Two hulls of a small catamaran are tied together by a crossbeam that also carries the litter conveyor and the front of the basket. From the beam's middle, the hulls' faces lie 116 mm to each side, with blind sockets 20.6 mm square and 24 mm deep. An angle bracket on each face reaches along the beam's forward side, with an M4 hole 12 mm from the face. The conveyor's two side plates stand on top at ±84 mm, each tapped M4 from below. When someone lifts the loaded boat by one hull, 14 N m arrives at a hull's face and 12 N m at a side plate. It lies at the surface of fresh water, and partly under it when the boat is loaded. 10 a year.

A stock 20 x 20 x 2 mm tube in 6063-T6 fits the sockets with 0.3 mm all round, so the beam is only sawn to 280 mm, drilled and painted.

At the hull's face the full section has 787 mm³, and 14 N m gives 18 MPa. The weaker place is at ±84 mm, where the side plates' screws pass. There the lower wall is opened to 8.5 mm so that the screw's head goes in and bears on the upper wall, which has a 4.5 mm hole. About 540 mm³ remains, and 12 N m gives some 22 MPa, far below yield. Clamping one wall only also keeps the tube from being squeezed.

A 2 mm wall is too thin for a good M4 thread, so the brackets screw into rivet nuts. Their 6 mm holes, ±104 mm from the middle, are countersunk to 7 mm so that the nuts lie flush under the brackets.

CAD program (CadQuery, mm):

```python
"""Fore beam."""

import cadquery as cq

PORT, STARBOARD = -1, 1
SIDES = (PORT, STARBOARD)
DOWN = (0, 0, -1)
M4_CLEAR = 4.5
BEAM, BEAM_WALL, TUBE_CORNER = 20, 2, 0.5
FORE_BEAM = (-260, 116, 60, -1)
SOCKET_L = 24
BRACKET_HOLE = 12
RIVET_NUT_D = 6
RIVET_NUT_HEAD = 7
M4_HEAD_CLEAR = 8.5
SIDE_Y = 80
SIDE_T = 8


def facing(point, way):
    """The place of a screw whose head looks that way."""
    return cq.Workplane(cq.Plane(origin=point, xDir=(0, 1, 0), normal=way))


def box_tube(plane, width, height, wall, length):
    profile = (
        cq.Sketch()
        .rect(width, height)
        .vertices()
        .fillet(TUBE_CORNER)
        .reset()
        .rect(width - 2 * wall, height - 2 * wall, mode="s")
    )
    return cq.Workplane(plane).placeSketch(profile).extrude(length / 2, both=True)


def cross_beam(pad, way):
    """A square tube, drilled in one side for the brackets' rivet nuts."""
    return (
        box_tube("XZ", BEAM, BEAM, BEAM_WALL, 2 * (pad + SOCKET_L))
        .copyWorkplane(facing((way * BEAM / 2, 0, 0), (way, 0, 0)))
        .pushPoints([(side * (pad - BRACKET_HOLE), 0) for side in SIDES])
        .cskHole(RIVET_NUT_D, RIVET_NUT_HEAD, 90, depth=2 * BEAM_WALL)
    )


beam = (
    cross_beam(FORE_BEAM[1], FORE_BEAM[3])
    .copyWorkplane(facing((0, 0, -BEAM / 2), DOWN))
    .pushPoints([(side * (SIDE_Y + SIDE_T / 2), 0) for side in SIDES])
    .cboreHole(M4_CLEAR, M4_HEAD_CLEAR, BEAM / 2)
)

result = beam
```
